Four magnets hold a welding carriage to steel plate, and a crank lifts them to release it. This part joins the magnets and takes the lift. The datum is the floor, under the part's middle; x runs along the crank.
- Magnets: 20 (x) by 40 (y) by 10 mm, centred at x ±10, y ±32, tops at z 15. Each has one M4 screw from below. Neighbours have opposite poles.
- Pull: 515 N in all.
- Two upright guide rods, 8 mm, at x 0, y ±32. The chassis bosses round them start at z 36.5.
- Crank pin: 8 mm, along x, its top at z 14 when down. It moves up to 6.6 mm sideways. The crank's webs are 22 mm across and 19 mm apart.
- Lift: 12 mm.
- A 36 mm motor lies along x above, its axis at z 50.
- Two springs, 12 mm outside, press down at (12, 43) and (-12, -43); lower ends at z 22.5.
- 400 a year.

The magnets need iron behind them to close their circuit, so the part is S355, milled from flat bar. Two plates, 9 mm thick and 40 mm square, back the magnet pairs. A bridge 17 mm wide joins them and passes between the crank's webs with 1 mm on each side. In plan it is an H.

The bridge reaches down to z 14, where the pin lifts it. When the yoke is up, the motor would foul its top, so a hollow of 19 mm radius crosses it and leaves 1 mm round the motor. That thins the bridge to 5 mm. Half the pull, 257 N at 32 mm, bends it with 8.2 N m; over 17 x 5 mm that is about 117 MPa, well inside the steel's yield.

Both rod seats are reamed in one set-up to 7.98 mm, so the rods press in parallel and the yoke doesn't jam. Shallow pockets, 1.5 mm deep, keep the springs in place.

The part in CadQuery (millimetres):

```python
"""Magnet yoke. Origin on the floor under its middle. The cam's pin lifts it by the bridge between its two plates, whose hollow passes the travel motor."""

from math import cos, radians
import cadquery as cq

DOWN = (0, 0, -1)
SIDES = (-1, 1)
LEAD_IN = 0.5
TIGHT = 0.02
MOTOR_Z = 50
MOTOR_D = 36
MAGNET_W, MAGNET_L, MAGNET_T, MAGNET_X, MAGNET_GAP, MAGNET_Z = 20, 40, 10, 85, 24, 5
MAGNETS = [(i * MAGNET_W / 2, j * (MAGNET_GAP + MAGNET_L) / 2) for j in SIDES for i in SIDES]
YOKE_Z, YOKE_T, YOKE_LIFT, BRIDGE_W = MAGNET_Z + MAGNET_T, 9, 12, 17
YOKE_TOP = YOKE_Z + YOKE_T
GUIDE_Y = 32
GUIDE_D = 8
YOKE_SPRING_D = 12
YOKE_SPRING_Z = (22.5, 72)
YOKE_SPRINGS = [(MAGNET_X + s * 12, s * 43) for s in SIDES]
CAM_Z = 16
CAM_PIN = 8
CAM_THROW = 6.6
LEVER_REST = 25

BRIDGE_Z = CAM_Z - CAM_THROW * cos(radians(LEVER_REST)) + CAM_PIN / 2

w, inner, outer, bridge = MAGNET_W, MAGNET_GAP / 2, MAGNET_GAP / 2 + MAGNET_L, BRIDGE_W / 2
half = [(w, -outer), (w, -inner), (bridge, -inner), (bridge, inner), (w, inner), (w, outer)]

# Plates and bridge in one outline, its corners rounded
yoke = (
    cq.Workplane("XY", origin=(0, 0, BRIDGE_Z))
    .polyline(half + [(-x, -y) for x, y in half])
    .close()
    .extrude(YOKE_TOP - BRIDGE_Z)
    .edges("|Z")
    .edges(cq.selectors.BoxSelector((-bridge - 1, -inner - 1, 0), (bridge + 1, inner + 1, YOKE_TOP)))
    .fillet(2.1)
    .edges("|Z and (<X or >X)")
    .fillet(1)
)

# Only the bridge reaches below the plates
for s in SIDES:
    y0, y1 = sorted((s * (inner - 2.5), s * outer))
    yoke = yoke.cut(
        cq.Workplane("XY").center(0, (y0 + y1) / 2).rect(2 * w, y1 - y0).extrude(YOKE_Z)
    )

# Hollow for the travel motor
yoke = yoke.cut(
    cq.Workplane("YZ")
    .center(0, MOTOR_Z - YOKE_LIFT)
    .circle(MOTOR_D / 2 + 1)
    .extrude(w, both=True)
)

# Spring seats in the top
yoke = (
    yoke.copyWorkplane(cq.Workplane("XY", origin=(0, 0, YOKE_TOP)))
    .pushPoints([(x - MAGNET_X, y) for x, y in YOKE_SPRINGS])
    .hole(YOKE_SPRING_D + 0.5, YOKE_TOP - YOKE_SPRING_Z[0])
)

# Guide bores with a lead-in, and magnet screw holes, from below
yoke = (
    yoke.copyWorkplane(cq.Workplane(cq.Plane((0, 0, YOKE_Z), (1, 0, 0), DOWN)))
    .pushPoints([(0, s * GUIDE_Y) for s in SIDES])
    .cskHole(GUIDE_D - TIGHT, GUIDE_D - TIGHT + 2 * LEAD_IN, 90)
    .pushPoints(MAGNETS)
    .hole(4)
)

result = yoke
```
